A teaching robot has a free level inside its body where pupils put a circuit of their own. This part is the floor of that level.

- It slides in from behind, along grooves in the two side walls. The walls are 145 mm apart, the groove floors 153 mm, and the grooves 4.6 mm high.
- Datum: where the grooves' round front ends begin. The rear door's inner face lies 111.5 mm behind it.
- It carries a circuit of 100 x 80 mm and up to 0.5 kg.
- Leads with their plugs must pass up and down behind it, near both walls.
- Pupils should see through it to the level below.
- Indoor use; 300 a year.

Seeing through it decides for clear acrylic, and the groove for 4 mm sheet. It must be extruded sheet, which is at most 5 % over its thickness: cast sheet may be 4.8 mm thick, and would jam in the groove. Half a kilogram in the middle is 5 N over 145 mm: 5 x 145/4 / (111 x 16/6) = 0.6 MPa, so it needs no ribs.

It is a flat laser-cut profile, 152 wide and 110.9 deep. That leaves 1 mm across the grooves for sliding and 0.6 mm before the door. The corners have a 2 mm radius.

Two round-ended notches in the rear edge, 18 wide and 19 deep, pass the leads. They lie 58 mm either side of the middle, which keeps 9 mm of sheet outside them to run in the grooves. In front of them 92 mm of full-width floor remains for the 80 mm circuit. There are no fixing holes, because the circuit isn't known. Pupils must stick theirs down with double-sided foam tape, since a loose one would slide over the front edge when the robot drives into something.

CAD program (CadQuery, mm):

```python
"""Spare shelf.

x = 0 lies midway between the side walls, y runs to the rear, and the underside is z = 0. The brief's datum is y = -12.
"""

import cadquery as cq

BODY_W = 165
BODY_L = 215
SIDE_T = 10
GROOVE_DEPTH, GROOVE_PLAY = 4, 0.6  # the play takes sheet that is 8 % over its thickness
INSET, PANEL_T = 3, 5  # the rear door lies INSET inside the side walls' rear edges, and is PANEL_T thick
INNER_X = BODY_W / 2 - SIDE_T
PANEL_W = 2 * (INNER_X + GROOVE_DEPTH)
SLIDING_W = PANEL_W - 1
REAR_Y = BODY_L / 2 - INSET  # outer face of the rear door
SHELF_END = REAR_Y - PANEL_T - GROOVE_PLAY
SHELF_T = 4
SHELF_FRONTS = (-86, -64, -12, 1)
WAY_X, WAY_W, WAY_DEPTH = 58, 18, 18  # cable ways in the rear edges

level = 2

front = SHELF_FRONTS[level]
plate = (
    cq.Workplane("XY")
    .moveTo(0, (front + SHELF_END) / 2)
    .rect(SLIDING_W, SHELF_END - front)
    .extrude(SHELF_T)
    .edges("|Z")
    .fillet(2)
)
ways = (
    cq.Workplane("XY")
    .pushPoints([(-WAY_X, SHELF_END), (WAY_X, SHELF_END)])
    .slot2D(2 * WAY_DEPTH + 2, WAY_W, 90)
    .extrude(SHELF_T)
)

result = plate.cut(ways)
```
